Two 1.4 mm electric leads run above the front tyre of a toy vehicle, and something must keep them off it. There are holes for it in the two side beams: 5.0 mm, in line, with a counterbore of 6.2 × 0.8 mm in every face. From the vehicle's middle the beams reach from 8.1 to 15.9 mm on each side. The tyre, 30.4 mm across and 13.6 mm wide, turns in the middle with its axis 17.9 mm from the holes' axis; a deck lies 3.8 mm above that axis, and the leads pass between. Nothing may stand out beyond the beams. A child pushes the piece in from one side by hand and must be able to push it out again, but it may not work loose in play. We need 30,000 a year.

A plain 4.8 mm pin would pass the tyre by 17.9 − 15.2 − 2.4 = 0.3 mm and leave the leads only 1.4 mm under the deck. I waist it to 3.4 mm over a length of 14.4 mm, a little more than the tyre's width. That leaves 1.0 mm to the tyre and 2.1 mm for the leads.

A 6.0 mm head, 0.8 mm thick, fills the near counterbore. At the far end a slot 7.5 mm deep makes two prongs. Their 5.6 mm barbs close to pass the 5.0 mm holes and open in the far counterbore, inside the beam's face. The barbs' backs slope, so a firm push frees them. The prongs end flush with the beam, where a fingertip can't follow them into the hole, so the child pushes with the end of one of the vehicle's 4.8 mm cross axles until the head can be gripped.

Each prong, about 1.4 mm thick, bends by 0.3 mm over some 7 mm: 1.5 × 1.4 × 0.3 / 7² = 1.3 % strain. Acetal takes that repeatedly. The pin is injection moulded, cross-shaped with 1.85 mm arms, which keeps it thin enough to cool evenly.

CAD program (FreeCAD, mm):

```python
"""Guard pin. A headed cross pin through both beams, waisted over the tyre; two barbed prongs snap into the far counterbore.
z runs along the pin from the floor of the near counterbore, where the head seats; the vehicle's middle is at z = 15.1."""

import FreeCAD as App
import Part
from FreeCAD import Vector

PITCH = 8
PLAY = 0.2  # between neighbouring bricks
SLIP = 0.05  # where two pieces only lie against each other
FIT = 0.1  # play between pieces that only locate each other
COUNTERBORE_H = 0.8
AXLE_D = 4.8
AXLE_ARM = 1.85
AXLE_HEAD_D, HEAD_DISH_D, HEAD_DISH_DEPTH = 6.0, 4.0, 0.1
GUARD_WAIST_D, GUARD_WAIST_L = 3.4, 14.4  # over the front tyre
GUARD_PRONG_L, GUARD_PRONG_D = 7.5, 5.06  # the prongs press on the far beam's hole
GUARD_BARB_D, GUARD_BARB_BACK, GUARD_TIP_D = 5.6, 0.25, 4.6  # in the far counterbore
FRAME_STUDS = 4
BLOCK_W = FRAME_STUDS * PITCH - PLAY


def cross(d, arm, height):
    along_x = Part.makeBox(d, arm, height, Vector(-d / 2, -arm / 2, 0))
    along_y = Part.makeBox(arm, d, height, Vector(-arm / 2, -d / 2, 0))
    return along_x.fuse(along_y).removeSplitter()


def axle_head(height):
    """A flat head under z = 0, with a shallow dish in its face."""
    base = Vector(0, 0, -height)
    head = Part.makeCylinder(AXLE_HEAD_D / 2, height, base)
    rim = [e for e in head.Edges if abs(e.CenterOfMass.z + height) < 1e-4]
    head = head.makeFillet(PLAY, rim)
    return head.cut(Part.makeCone(HEAD_DISH_D / 2, HEAD_DISH_D / 2 - PLAY, HEAD_DISH_DEPTH, base))


length = BLOCK_W - COUNTERBORE_H
seat, middle, ramp = length - COUNTERBORE_H, BLOCK_W / 2 - COUNTERBORE_H, (AXLE_D - GUARD_WAIST_D) / 2
near, far = middle - GUARD_WAIST_L / 2, middle + GUARD_WAIST_L / 2

points = [
    (0, 0), (AXLE_D / 2, 0), (AXLE_D / 2, near - ramp), (GUARD_WAIST_D / 2, near), (GUARD_WAIST_D / 2, far), (AXLE_D / 2, far + ramp),
    (GUARD_PRONG_D / 2, seat - COUNTERBORE_H), (GUARD_PRONG_D / 2, seat + SLIP), (GUARD_BARB_D / 2, seat + GUARD_BARB_BACK),
    (GUARD_TIP_D / 2, length), (0, length), (0, 0)]
profile = Part.Face(Part.makePolygon([Vector(x, 0, z) for x, z in points]))
# the seam of the turned faces lies between two arms of the cross
profile.rotate(Vector(0, 0, 0), Vector(0, 0, 1), 45)
pin = profile.revolve(Vector(0, 0, 0), Vector(0, 0, 1), 360)
pin = pin.common(cross(2 * AXLE_D, AXLE_ARM, length))

# round-bottomed slot between the prongs, open at the tip
r = (AXLE_ARM + FIT) / 2
bottom, top = length - GUARD_PRONG_L + r, length + GUARD_PRONG_L
arc = Part.Arc(Vector(-AXLE_D, -r, bottom), Vector(-AXLE_D, 0, bottom - r), Vector(-AXLE_D, r, bottom))
sides = Part.makePolygon([
    Vector(-AXLE_D, r, bottom), Vector(-AXLE_D, r, top), Vector(-AXLE_D, -r, top), Vector(-AXLE_D, -r, bottom)])
slot = Part.Face(Part.Wire([arc.toShape()] + sides.Edges)).extrude(Vector(2 * AXLE_D, 0, 0))
pin = pin.cut(slot)

result = pin.fuse(axle_head(COUNTERBORE_H)).removeSplitter()
Part.show(result)
```
